Every wafer oven module needs a plate for its serial number, one each, 400 a year. It goes on the flat rear face of a stainless relay cover, where service staff read it with the bay's rear cover off.

Taking the face's lower edge as datum, the flat runs from 0 to 42 mm in height, and about 170 mm of its width, between two screws, is free. There is no hole in the face for it, and I don't want one: live parts lie behind. The cover gets warm and is wiped with alcohol. The tag carries no load, but it must lie flat and must not lift at its edges.

With no holes allowed in the cover, the tag is held by adhesive over its whole back, so it needs a plain flat face and low weight. Aluminium 5052 sheet, 0.5 mm thick, weighs about 1.3 g at this size (27 x 36 x 0.5 mm³ at 2.7 g/cm³), stays flat and stands alcohol, where a paper label would not.

It is 27 mm wide and 36 mm high. That leaves 6 mm of the flat's height to spare, so no edge ends up on a bend, where it would start to lift. The two corners at one end are cut off, 6.5 mm along the end and 3 mm down the sides.

A laser cuts the outline from sheet. There are no folds or holes, and a change of shape needs no new tool.

CAD program (OpenSCAD, mm):

```openscad
// Serial tag, drawn about its middle, which sits 23 mm above the lower edge of the cover's face.
// +y points down on the cover, so the cut corners are at the bottom.

$fn = 96;

TAG = 0.5;
SERIAL_TAG = [27, 36];

u = SERIAL_TAG[0] / 2;
v = SERIAL_TAG[1] / 2;

linear_extrude(TAG)
    polygon([[-u, -v], [u, -v], [u, v - 3], [u - 6.5, v], [6.5 - u, v], [-u, v - 3]]);
```
